When the wheelchair's seat is level, its front rests through a rubber foot on the body's hood. The hood is only 1.5 mm aluminium sheet and needs backing there.

Datum is the inner face of the body's front wall, a 2 mm aluminium sheet, on the chair's centre line, at the height of the hood's underside. The foot covers 40 mm across the chair by 20 mm fore and aft, centred 12 mm behind the datum. The wall ends 2 mm below the hood. Corner posts leave 449 mm across, and a battery strap begins 34 mm behind the wall.

With both footplates loaded, the foot presses down with 1.7 kN. The hood lifts off for service, so the backing has to stay with the wall. 100 a year.

The hood must not carry 1.7 kN as a thin sheet, so a bar directly under it takes the load to the front wall. It is 20 mm square 6061-T6, sawn to 449 mm and set against the wall with its top at the hood's underside. It reaches 20 mm back, which leaves 14 mm to the battery strap.

Two M5 threads, 95 mm either side of the middle, take screws through the wall, so the bar stays when the hood comes off. Between them the bar acts as a beam: with the load spread over 40 mm, the moment is 1,700 × (190/4 − 40/8) = 72 N m, and a 20 mm square sees 54 MPa.

Each screw passes 850 N into the 2 mm wall, 85 MPa in bearing at most. The foot stands 12 mm behind the wall, so without other help each screw would also hold about 1 kN of pull.

The wall alone is too weak for a bar that only its screws hold. The load twists it with 1,700 × 12 = 20 N m; over some 50 mm of sheet at each screw that would be 306 MPa, and 5052-H32 sheet yields at about 190 MPa. So the bar fills the 449 mm between the corner posts and is welded to them all round, flush in front. Each post takes 10 N m of the twist and passes it to the hood's side through two screws 118 mm apart, about 85 N each.

Should the wall's screws slip, the bar spans from post to post. Its moment then rises to 1,700 × (449/4 − 40/8) = 182 N m at most and its stress to 137 MPa, which 6061-T6 bears. Welding softens the ends to a yield of about 110 MPa; posts that did not give at all would bring 1,700 × 449/8 = 95 N m there, 72 MPa.

The corner posts' designer is asked to have the posts welded on before their threads are cut; bar and posts then go in as one frame. The designer of the foam seals under the hood's front edge is asked to cut them back to 18.5 mm each, over the posts. Between them the bar itself closes the gap under the hood.
 Square stock needs no machining beyond the two holes.

The part in CadQuery (millimetres):

```python
"""Rest bar. Backs the hood where the front of the seat rests on it.

The origin is the middle of the bar, 10 mm behind the datum and 10 mm below it; x runs across the chair, y rearward, z up.
"""

import cadquery as cq

POST = 20
REST_BAR = 449  # from corner post to corner post; welded to both, which take its twist
REST_SCREWS_X = (-95, 95)

screw_holes = (
    cq.Workplane("XZ")
    .pushPoints([(x, 0) for x in REST_SCREWS_X])
    .circle(5 / 2)
    .extrude(POST, both=True)
)

result = cq.Workplane("XY").box(REST_BAR, POST, POST).cut(screw_holes)
```
